A keyed pinion on a 35 mm servo motor shaft drives the swivel of a heavy handling arm. This part clamps the pinion against the shaft's shoulder.

- Pinion: bore 35 mm, ends 6 mm beyond the shaft's end. Root of its teeth Ø64.5.
- Shaft end: M12 thread in its middle.
- The screw is M12, class 12.9, fully tightened to about 70 kN. Its head is Ø18 and 12 mm high.
- All of that force must go into the pinion, none into the shaft's end.
- From the pinion's end to the housing's floor there are 25 mm, for this part and the screw's head together.
- Runs in grease at up to 4,000 rpm, so it must sit centred.
- 400 a year.

The screw's full preload sits on a small ring under its head: 70,000 N / 111 mm² = 630 MPa. Mild steel would be crushed there and the joint would loosen, so the washer is turned from tempered 42CrMo4 and ground flat.

A Ø34.8 spigot centres it in the pinion's bore. The spigot is 5 mm long, 1 mm short of the shaft, so the clamping force can only go through the pinion.

The rim is Ø50, inside the root of the teeth. It is 10 mm thick, because it has to carry the load outward from the head to the pinion's face. With the 12 mm head that uses 22 of the 25 mm. The hole is a plain 13.5 mm.

The part in build123d (millimetres):

```python
"""Swivel pinion washer."""

import math
from typing import NamedTuple
from build123d import *

X, Y, Z, O = Vector(1, 0, 0), Vector(0, 1, 0), Vector(0, 0, 1), Vector(0, 0, 0)


class Bolts(NamedTuple):
    """Screws through a joint face. way: toward the heads; grip: what they clamp; sunk: the counterbore above it."""
    points: list
    way: Vector
    size: int
    length: float
    grip: float
    sunk: float = 0
    washer: float = 0

    @property
    def thread(self):
        return math.ceil(self.length - self.grip - self.washer + 2 * PITCH[self.size])

    def at(self, frame):
        way = (frame * Pos(self.way)).position - frame.position
        return self._replace(points=[(frame * Pos(p)).position for p in self.points], way=way)


class Motor(NamedTuple):
    """A flange servo motor; z = 0 is its mounting face, and the shaft points to +z."""
    side: float
    corners: float
    pilot: float
    length: float
    shaft: float
    shaft_length: float
    key: tuple
    end_thread: int
    bolts: Bolts
    kg: float


def ring(pcd, angles, centre=O, u=X, v=Y):
    """Points on a bolt circle; a number gives that many, evenly spaced and half a step off u."""
    if isinstance(angles, int):
        angles = [(k + 0.5) * 360 / angles for k in range(angles)]
    return [centre + (u * math.cos(math.radians(a)) + v * math.sin(math.radians(a))) * (pcd / 2) for a in angles]


def face_plane(at, way):
    return Plane(at, x_dir=Y if abs(way.X) > 0.5 else X, z_dir=way)


LEAD = 0.5
RUN = 0.1
PITCH = {3: 0.5, 4: 0.7, 5: 0.8, 6: 1, 8: 1.25, 10: 1.5, 12: 1.75, 16: 2}
CLEARANCE = {3: 3.4, 4: 4.5, 5: 5.5, 6: 6.6, 8: 9, 10: 11, 12: 13.5, 16: 17.5}
BIG_MOTOR = Motor(220, 270, 200, 320, 35, 100, (10, 8, 70), 12, Bolts(ring(235, 4), -Z, 12, 40, 20), 38)
SWIVEL_WASHER_STEPS, SWIVEL_PINION_SCREW = [(BIG_MOTOR.shaft - 2 * RUN, 5), (50, 15)], Bolts([O], Z, BIG_MOTOR.end_thread, 40, 10)


def outline(corners, on=Plane.XY):
    """A polygon; a third number rounds that corner."""
    with BuildSketch() as sketch:
        Polygon(*[c[:2] for c in corners], align=None)
        for u, v, *radius in corners:
            if radius:
                fillet(sketch.vertices().sort_by_distance((u, v, 0))[0], radius[0])
    return on * sketch.face()


def turned(profile, at=O, way=Z, mode=Mode.ADD):
    """Revolves (radius, height) points about way, at one point or at each of a list."""
    with BuildPart() as round_part:
        revolve(outline(profile, Plane.XZ), Axis.Z)
    with Locations(*[face_plane(p, way) for p in (at if isinstance(at, list) else [at])]):
        add(round_part.part, mode=mode)


def tube(bore, outside, start, end, at=O, way=Z, mode=Mode.ADD):
    turned([(bore / 2, start), (outside / 2, start), (outside / 2, end), (bore / 2, end)], at, way, mode)


def stepped(steps, inside=False, lead=LEAD):
    """The line of a turned shaft or bore from z = 0: (diameter, end) for each step, with a lead-in on every open edge."""
    sign, points, start = -1 if inside else 1, [], 0
    for k, (d, end) in enumerate(steps):
        opens = [lead and (not 0 <= j < len(steps) or sign * (d - steps[j][0]) > 3 * lead) for j in (k - 1, k + 1)]
        points += [(d / 2 - sign * lead, start), (d / 2, start + lead)] if opens[0] else [(d / 2, start)]
        points += [(d / 2, end - lead), (d / 2 - sign * lead, end)] if opens[1] else [(d / 2, end)]
        start = end
    return points


def shaft(steps, bores=()):
    turned(stepped(steps) + (stepped(bores, inside=True)[::-1] if bores else [(0, steps[-1][1]), (0, 0)]))


steps = SWIVEL_WASHER_STEPS
screw = SWIVEL_PINION_SCREW

with BuildPart() as washer:
    shaft(steps)
    tube(0, CLEARANCE[screw.size], 0, steps[-1][1], mode=Mode.SUBTRACT)

result = washer.part
```
